Holds a zoom camera so that a small servo can tilt it inside a dry, clear tube of 90 mm bore. Datum: the tilt axis x, with zero at the camera's centre; z up, mm.
- Camera: 41 wide along x, 46 high, 230 g. Its base is at z −23 with four M2 threads, 26 apart in x and 24 across.
- Servo side: the servo's face is at x 29. Its metal horn fills x 26 to 28.5, is 7 wide and 21 long, stands upright when the camera is level, and has M2 threads 7 above and below the axis.
- Far side: a plain bearing for a 5 mm pin ends at x −29.
- Motion: 270° at 120°/s; servo torque up to 0.3 N m.
- The camera goes in after the cradle is on the servo.
- 40 a year.

Forty small brackets a year with a keyed pocket suit nylon powder printing: no tool, and light.

It is a U, open at the top so that the camera drops in last. Outside it measures 57 mm, which leaves 0.5 mm to the servo and to the bearing. The arms are 5.5 mm thick with 46 mm between them. The 2.5 mm beside the camera makes room for the heads of the horn's M2 screws.

The horn lies in a slot 7.6 mm wide and 2.5 mm deep in one arm. The two small screws carry the torque, since they have 0.2 mm of play in their 2.4 mm holes and the horn has 0.3 mm on each side. At 0.3 N m each takes 0.3 / 0.014 = 21.4 N, which presses on the 3 mm of nylon behind the slot with 21.4 / (2 × 3) = 3.6 MPa, far below its strength of about 45 MPa. The slot's sides catch the horn only if the screws give way. The other arm has a 5.1 mm hole, drilled after printing, for a glued pin.

The floor is 3 mm thick and 36 mm wide, with four clearance holes for the camera's screws. The arms taper to 16 mm at the top. Every corner stays within 32 mm of the axis, well inside the tube.

CAD program (CadQuery, mm):

```python
"""Cradle."""

import cadquery as cq

CLEAR = {1.6: 1.8, 2: 2.4, 2.5: 2.9, 3: 3.4, 4: 4.5, 5: 5.5, 6: 6.6, 8: 9}

ZOOM_H = 46
ZOOM_SCREWS = (26, 24)
CRADLE_IN = 23
CRADLE_OUT = 28.5
CRADLE_FLOOR = 3
HORN_X = 26
HORN_W = 7
TILT_PIN = 5
HORN_SCREWS = [(0, 7), (0, -7)]


def block(xs, ys, zs):
    return cq.Workplane("XY", origin=(xs[0], ys[0], zs[0])).box(
        xs[1] - xs[0], ys[1] - ys[0], zs[1] - zs[0], centered=False
    )


floor = -ZOOM_H / 2

cradle = (
    cq.Workplane("YZ")
    .polyline([(-18, floor - CRADLE_FLOOR), (18, floor - CRADLE_FLOOR), (18, floor), (8, 12), (-8, 12), (-18, floor)])
    .close()
    .extrude(CRADLE_OUT, both=True)
    .edges("|X and >Z")
    .fillet(4)
)
cradle = cradle.cut(block((-CRADLE_IN, CRADLE_IN), (-18, 18), (floor, 12)))
cradle = cradle.cut(
    block((HORN_X, CRADLE_OUT), (-HORN_W / 2 - 0.3, HORN_W / 2 + 0.3), (-11, 12))  # keys the servo's horn
)

zoom_holes = (
    cq.Workplane("XY", origin=(0, 0, floor - CRADLE_FLOOR))
    .rarray(*ZOOM_SCREWS, 2, 2)
    .circle(CLEAR[2] / 2)
    .extrude(CRADLE_FLOOR)
)
tilt_hole = (
    cq.Workplane("YZ", origin=(-CRADLE_OUT, 0, 0))
    .circle((TILT_PIN + 0.1) / 2)
    .extrude(CRADLE_OUT - CRADLE_IN)
)
horn_holes = (
    cq.Workplane("YZ", origin=(CRADLE_IN, 0, 0))
    .pushPoints(HORN_SCREWS)
    .circle(CLEAR[2] / 2)
    .extrude(HORN_X - CRADLE_IN)
)

result = cradle.cut(zoom_holes).cut(tilt_hole).cut(horn_holes)
```
